- Shows on a wrapper's control face that its sealing heater is switched on.
- Panel: 0.8 mm steel with a 0.25 mm printed film on the front. The steel's cut-out is 34 x 11 mm; the film's window is 35.2 x 12.2 mm and must be hidden.
- Fitted from the front by hand, without tools.
- Supply: 230 V AC, by 4.8 mm push-on connectors.
- Room behind the panel: 50 mm, leads included.
- Seen from above at arm's length; wiped with a wet cloth.
- 2,000 a year.

Nothing here justifies a special part, so I take a catalogue neon indicator with a moulded polycarbonate body, made for a 34 x 11 mm cut-out. Neon runs straight from 230 V and needs no supply of its own.

The rim is 37 x 14 mm and covers the film's window by 0.9 mm all round. Its edges are chamfered and the lens corners rounded, so a cloth passes over without catching. The 30 x 9 mm lens rises 1.5 mm above the rim and can be seen from above.

The body is 0.3 mm smaller than the cut-out. A wedge at each end slides through and then stands out 0.5 mm past the cut-out's edge, behind the steel. It catches 1.05 mm behind the rim, the thickness of steel and film together.

Two 4.8 x 0.8 mm tabs, 14 mm apart, end 22.5 mm behind the panel. That leaves about 27 mm for connectors and the bend of the leads.

The part in CadQuery (millimetres):

```python
"""Lamp."""

import cadquery as cq

T = 0.8
OVERLAY_T = 0.25
LAMP_CUT = (34, 11)


def make_snap_in(cut, rim, depth, tabs):
    """Body of a rectangular panel part, with a wedge at each end and push-on tabs."""
    end, panel = cut[0] / 2, T + OVERLAY_T
    bezel = (
        cq.Workplane("XY")
        .rect(cut[0] + 3, cut[1] + 3)
        .extrude(rim)
        .edges("|Z")
        .fillet(1)
        .faces(">Z")
        .edges()
        .chamfer(0.6)
    )
    housing = cq.Workplane("XY").rect(cut[0] - 0.3, cut[1] - 0.3).extrude(-depth)
    wedges = (
        cq.Workplane("XZ")
        .polyline([(-end - 0.5, -panel), (0.2 - end, -8), (end - 0.2, -8), (end + 0.5, -panel)])
        .close()
        .extrude(3, both=True)
    )
    terminals = (
        cq.Workplane("XY", origin=(0, 0, -depth))
        .pushPoints([(x, 0) for x in tabs])
        .rect(0.8, 4.8)
        .extrude(-7.5)
    )
    return bezel.union(housing).union(wedges).union(terminals)


lens = cq.Workplane("XY").rect(LAMP_CUT[0] - 4, LAMP_CUT[1] - 2).extrude(3.5).faces(">Z").edges().fillet(1)

result = make_snap_in(LAMP_CUT, 2, 16, (-7, 7)).union(lens)
```
